In a small hand-held toy, this piece is the moving contact of a 3 V, 11 mA light switch and also returns the lever that works it. Take as datum the middle of the top of a plastic rib, 1.5 mm thick, 3.6 mm high and 5 mm long, with its long edges rounded to 0.7 mm, on which the piece must hold itself. The lever's toe rests 8.5 mm to one side and 9.8 mm below, and moves down about 0.9 mm; it should be held up with about 1 N. A fixed contact starts 11 mm to the same side, with its upper face 11 mm below the datum. A stranded 30 AWG wire is soldered on at the bench, on the side away from the toe. A turning disc passes 0.9 mm from the rib's end corner. The toy is used indoors, and 1,000,000 are needed a year.

One strip has to grip, conduct and spring, so I stamp it from phosphor bronze, 0.3 × 5 mm, and plate it with nickel. It folds over the rib like a clip, and the jaw narrows toward the rib's lower end so that it bites there. One side ends in a solder tag with a 1 mm hole. The other runs down and turns into an arm that ends 13 mm from the datum, 2 mm past the start of the fixed contact.

The long way round keeps the spring soft. With 7.6 mm of arm and 6.35 mm of free leg, the stiffness under the toe is 110,000 × 0.01125 / (7.6³/3 + 7.6² × 6.35) = 2.4 N/mm. The tool closes the last bend 4° further than it sits, which is 0.53 mm at the toe, so the lever is held up with 1.3 N. The open gap is 0.9 mm. Inner bend radii are twice the thickness.

The model, in CadQuery:

```python
"""Switch leaf."""

import cadquery as cq

LEVER_Z = 20.5
TOE_DROP = 6.8
CLIP_T, CLIP_W, CLIP_R = 1.5, 5, 0.7  # each switch contact is a strip of this width that hangs over a rib of this thickness
CLIP_X = 8.5
CLIP_Z = 23.5
CLIP_L = 3.6
FOLD_PLAY, JAW_BITE, LEG_BITE = 0.16, 0.1, 0.04  # a clip is wider than its rib at the fold, and is sprung at the rib's lower end
LEAF_T = 0.3
LEAF_TIP = -4.5
TAG_L = 6.8
TAG_HOLE = 1
TAG_HOLE_AT = 1.2
LEAF_Z = LEVER_Z - TOE_DROP - LEAF_T / 2


def switch_line(arm_z, tip, thickness):
    """A switch contact's middle line (x, z) from its solder tag, over the rib's top at the origin, down and along its arm."""
    half, top = (CLIP_T + thickness) / 2, thickness / 2
    jaw, leg, lean = half + FOLD_PLAY, LEG_BITE - half, (FOLD_PLAY + JAW_BITE) / (CLIP_L - CLIP_R + top)
    return [(jaw - lean * (TAG_L + top), -TAG_L), (jaw, top), (leg, top), (leg, arm_z - CLIP_Z), (tip - CLIP_X, arm_z - CLIP_Z)]


LEAF_LINE = switch_line(LEAF_Z, LEAF_TIP, LEAF_T)


def tag_hole(line):
    """Where the wire is soldered, as (x, 0, z)."""
    start, then = (cq.Vector(x, 0, z) for x, z in line[:2])
    return start + (then - start).normalized() * TAG_HOLE_AT


def bent_strip(line, thickness, width):
    """A strip bent along a middle line, with inner radii of twice its thickness."""
    points = [cq.Vector(x, 0, z) for x, z in line]
    path = cq.Wire.makePolygon(points).fillet(2.5 * thickness)
    return (
        cq.Workplane(cq.Plane(points[0], xDir=(0, 1, 0), normal=points[1] - points[0]))
        .rect(width, thickness)
        .sweep(path)
    )


line = LEAF_LINE
thickness = LEAF_T

hole = (
    cq.Workplane(
        cq.Plane(
            tag_hole(line),
            xDir=(0, 1, 0),
            normal=(line[0][1] - line[1][1], 0, line[1][0] - line[0][0]),
        )
    )
    .circle(TAG_HOLE / 2)
    .extrude(thickness, both=True)
)

result = bent_strip(line, thickness, CLIP_W).cut(hole)
```
